Needed: the guard for a robot's cables where they rise through its turning base. A 34 mm bundle passes inside and twists by 170° either way.

Heights run upward from the underside of the fixed deck, on the turning axis.
- Deck: 0 to 20, bore 45. Below it, screw heads begin at radius 60.
- A gear with a 48 mm bore spins round the guard at 700 rpm, from 50 to 136.
- A lip seal for a 45 mm shaft, fixed in the turning casting, runs on the guard from 137 to 144 at up to 130°/s. It keeps the gear's grease in.
- The casting's floor lies at 147, with a 50 mm hole. Dirt collects on it.

The guard stays still and must come out from below. 100 a year.

The seal and the deck's bore both want 45 mm outside, and that leaves 1.5 mm all round inside the spinning gear. With a 40 mm bore the wall is 2.5 mm, and the 34 mm bundle has 3 mm round it to twist in.

I turn it from C45 hollow bar. The seal needs a hard, round surface, which a plastic tube wouldn't keep. Turning leaves a fine spiral that would carry grease past the lip, so the band from 134 to 147 mm is then plunge ground to Ra 0.2 to 0.8 µm. Blackening is enough against rust in a greased place.

A 76 mm flange, 6 mm thick, lies against the deck's underside with three M5 screws on 62 mm, well inside the screw heads at radius 60. The tube is 0.04 mm under size, so it slides up through the deck. Grease can creep down that gap, so the flange's upper face takes liquid sealant.

It ends at 153 mm, 6 mm above the floor, so dirt doesn't run in. The top 3 mm taper to lead the seal's lip on, and both mouths are chamfered inside so that they don't cut the cables.

CAD program (FreeCAD, mm):

```python
"""Cable tube."""

import math
import FreeCAD as App
import Part
from FreeCAD import Vector

CLEARANCE = {3: 3.4, 4: 4.5, 5: 5.5, 6: 6.6, 8: 9, 10: 11, 12: 13.5, 16: 17.5}
PLAY = 0.04  # off every spigot and shaft that slides into a bore
DECK_LOW = 165
TUBE_D, TUBE_BORE, TUBE_TOP, TUBE_FLANGE, TUBE_FLANGE_T, TUBE_PCD = 45, 40, 318, 76, 6, 62


def sin(degrees):
    return math.sin(math.radians(degrees))


def cos(degrees):
    return math.cos(math.radians(degrees))


def bolt_circle(pcd, count, start=0):
    return [Vector(pcd / 2 * cos(start + 360 * k / count), pcd / 2 * sin(start + 360 * k / count), 0) for k in range(count)]


def turned(profile):
    """Revolves a profile of (diameter, height) about the z axis."""
    points = [Vector(d / 2, 0, z) for d, z in profile]
    section = Part.Face(Part.makePolygon(points + points[:1]))
    return section.revolve(Vector(0, 0, 0), Vector(0, 0, 1), 360)


def holes(points, d, depth):
    """Holes whose mouths lie at the points and look up."""
    return [Part.makeCylinder(d / 2, depth, p - Vector(0, 0, depth)) for p in points]


TUBE_H = TUBE_TOP - DECK_LOW
CABLE_TUBE = [(TUBE_BORE + 2, -TUBE_FLANGE_T), (TUBE_FLANGE, -TUBE_FLANGE_T), (TUBE_FLANGE, 0), (TUBE_D - PLAY, 0), (TUBE_D - PLAY, TUBE_H - 3), (TUBE_D - 2, TUBE_H), (TUBE_BORE + 2, TUBE_H), (TUBE_BORE, TUBE_H - 1), (TUBE_BORE, 1 - TUBE_FLANGE_T)]

part = turned(CABLE_TUBE)
part = part.cut(holes(bolt_circle(TUBE_PCD, 3), CLEARANCE[5], TUBE_FLANGE_T))

result = part
Part.show(result)
```
